Rental customers bolt their own grippers to this end plate of a robot wrist, again and again, and the wrist can load it with 54 N m. Its outer face, at z = 0, must follow ISO 9409-1-50-4-M6: 63 mm pilot, 31.5 mm recess, four M6 threads on a 50 mm circle, the first at 45°, and a 6 mm dowel hole at 180°. Toward +z it closes a body of 86 mm outside and 66 mm bore at z = 18.5 mm, with eight M3 threads on a 73.5 mm circle, the first at 22.5°, and a 3 mm dowel among them at 101°; a translucent ring 4.8 mm high, with an 81.2 mm bore, lies just under that seam and is lit from inside by eight lamps on a 62 mm circuit board, which the plate carries on 3 mm sleeves. Splashes must stay out; 500 a year.

The M6 threads decide the material. They can be only 7.5 mm deep, because the plate is 12 mm thick there and the holes must stay blind to keep water out. Customers will tighten them often, and a tilt of 54 N m pulls one screw with 4 × 54 / (4 × 0.05) = 1,080 N. So I take 7075-T6, and turn it, since all its main faces are round.

A raised wall stands inside the translucent ring and reaches the body itself. The eight M3 screws therefore clamp metal on metal, and the plastic only fills the gap. It stops 0.2 mm short of the body, and the plate has no groove for a seal, so the ring must be glued to the plate all round its underside, and the plate must go on with sealant on the wall's end and all round above the ring; without both, splashes get in through the windows. Eight windows, 8 mm wide, let the lamps shine through that wall, halfway between the screws.

The screw heads sink 3.2 mm into the rim from the tool side. Inside, three blind M3 threads at 26 mm radius carry the board. They stand 22.5° from the nearest M6 holes, so the two don't meet.

CAD program (FreeCAD, mm):

```python
"""Tool flange. Here its outer face lies at z = -64.5, not at 0; +z points into the body, as in the brief."""

import FreeCAD as App
import Part
from FreeCAD import Vector
from math import cos, radians, sin, tan

SLIP = 0.04  # on the diameter of a pilot
LEAD = 0.5  # lead-in chamfer
EDGE = 0.3
PITCH = {2: 0.4, 3: 0.5, 4: 0.7, 6: 1, 8: 0.5, 10: 1.5, 12: 0.75, 19: 1, 20: 1.5}  # of each thread, by its diameter
CLEAR = {2: 2.4, 3: 3.4, 4: 4.5, 6: 6.6, 10: 11}
DOWEL, DOWEL_LENGTH = 3, 8
END_BODY = 86
END_ROOM = 66
END_BOTTOM = -46
LIGHT_RING, LIGHT_BORE, LAMPS = 5, 81, 8
LAMP_WINDOW, LAMP_WINDOW_Z = 8, -49.5  # width and sill of the flange's windows behind the ring
END_SCREW_CIRCLE, END_DOWEL_ANGLE = 73.5, 101
FLANGE_FLOOR, FLANGE_RIM, FLANGE_EDGE, TOOL_Z = -52.5, -58.5, 3, -64.5
TOOL_PILOT, TOOL_CIRCLE, TOOL_RECESS, TOOL_RECESS_DEPTH, TOOL_DOWEL = 63, 50, 31.5, 6, 6  # ISO 9409-1-50-4-M6
TOOL_POST_R = 26
TOOL_POST_ANGLES = (112.5, 22.5, 247.5)
UP, DOWN = Vector(0, 0, 1), Vector(0, 0, -1)


def polar(r, angle, z=0):
    return Vector(r * cos(radians(angle)), r * sin(radians(angle)), z)


def spaced(count, first=0):
    return [first + 360 * k / count for k in range(count)]


def tap_drill(d, depth):
    """Diameter and depth of the hole that is drilled for a thread."""
    pitch = PITCH[d]
    return d - pitch, depth + min(3 * pitch, 2.1)


def section(corners):
    """A closed outline through corners; a third number is a chamfer there, or a radius if negative.

    Corners with a third number are square.
    """
    points = [Vector(c[0], 0, c[1]) for c in corners]
    edges, ends = [], []
    for k, corner in enumerate(corners):
        p = points[k]
        start = end = p
        if len(corner) == 3:
            size = abs(corner[2])
            start = p + (points[k - 1] - p).normalize() * size
            end = p + (points[(k + 1) % len(points)] - p).normalize() * size
            if corner[2] > 0:
                edges.append(Part.LineSegment(start, end).toShape())
            else:
                centre = start + end - p
                middle = centre + (p - centre).normalize() * size
                edges.append(Part.Arc(start, middle, end).toShape())
        ends.append((start, end))
    for k in range(len(ends)):
        edges.append(Part.LineSegment(ends[k - 1][1], ends[k][0]).toShape())
    return Part.Face(Part.Wire(Part.sortEdges(edges)[0]))


def turned(corners):
    """Revolves an outline of radii and heights about the z axis."""
    body = section(corners).revolve(Vector(0, 0, 0), Vector(0, 0, 1), 360)
    return Part.makeSolid(body.Shells[0])


def bore(at, way, d, depth, kind="drill", through=False):  # kind: drill, tap, ream, flat
    r = d / 2
    corners = [(0, -0.01), (r, -0.01), (r, depth)]
    if kind == "tap":
        core, core_depth = tap_drill(d, depth)
        corners += [(core / 2, depth), (core / 2, core_depth)]
    if kind == "ream":
        corners += [(r - 0.1, depth), (r - 0.1, depth + 1)]
    point = 0 if through or kind == "flat" else corners[-1][0] / tan(radians(59))
    form = turned(corners + [(0, corners[-1][1] + point)])
    place = App.Placement(at, App.Rotation(Vector(0, 0, 1), way))
    return form.transformed(place.toMatrix())


def hole_circle(circle, count, z, way, *hole, first=0, **more):
    return [bore(polar(circle / 2, angle, z), way, *hole, **more) for angle in spaced(count, first)]


def tool_flange_outline():
    ledge, pilot, recess = END_BOTTOM - LIGHT_RING, (END_ROOM - SLIP) / 2, TOOL_Z + TOOL_RECESS_DEPTH
    return [(0, recess), (TOOL_RECESS / 2, recess), (TOOL_RECESS / 2, TOOL_Z, LEAD), (TOOL_PILOT / 2, TOOL_Z, LEAD),
            (TOOL_PILOT / 2, FLANGE_RIM),
            (END_BODY / 2, FLANGE_RIM, -FLANGE_EDGE), (END_BODY / 2, ledge), (LIGHT_BORE / 2, ledge), (LIGHT_BORE / 2, END_BOTTOM, EDGE),
            (pilot, END_BOTTOM), (pilot, END_BOTTOM + 2, EDGE), (END_ROOM / 2 - 1.3, END_BOTTOM + 2),
            (END_ROOM / 2 - 1.3, FLANGE_FLOOR), (0, FLANGE_FLOOR)]


def tool_flange_holes():
    holes = hole_circle(TOOL_CIRCLE, 4, TOOL_Z, UP, 6, 7.5, "tap", first=45)
    holes += [bore(polar(END_SCREW_CIRCLE / 2, END_DOWEL_ANGLE, END_BOTTOM), DOWN, DOWEL + 0.1, DOWEL_LENGTH / 2 + 0.5)]
    holes += [bore(polar(TOOL_CIRCLE / 2, 180, TOOL_Z), UP, TOOL_DOWEL, 6, "ream")]
    holes += hole_circle(END_SCREW_CIRCLE, LAMPS, FLANGE_RIM, UP, 6, 3.2, "flat", first=22.5)
    holes += hole_circle(END_SCREW_CIRCLE, LAMPS, FLANGE_RIM, UP, CLEAR[3], END_BOTTOM - FLANGE_RIM, first=22.5, through=True)
    return holes + [bore(polar(TOOL_POST_R, a, FLANGE_FLOOR), DOWN, 3, 6.5, "tap") for a in TOOL_POST_ANGLES]


flange = turned(tool_flange_outline())

# the lamps shine into the light ring through these
window_length = END_BODY - END_ROOM
window = Part.makeBox(window_length, LAMP_WINDOW, 2 * LIGHT_RING,
                      Vector((END_SCREW_CIRCLE - window_length) / 2, -LAMP_WINDOW / 2, LAMP_WINDOW_Z))
flange = flange.cut([window.rotated(Vector(0, 0, 0), Vector(0, 0, 1), angle) for angle in spaced(LAMPS)])

flange = flange.cut(tool_flange_holes())

result = flange.removeSplitter()
Part.show(result)
```
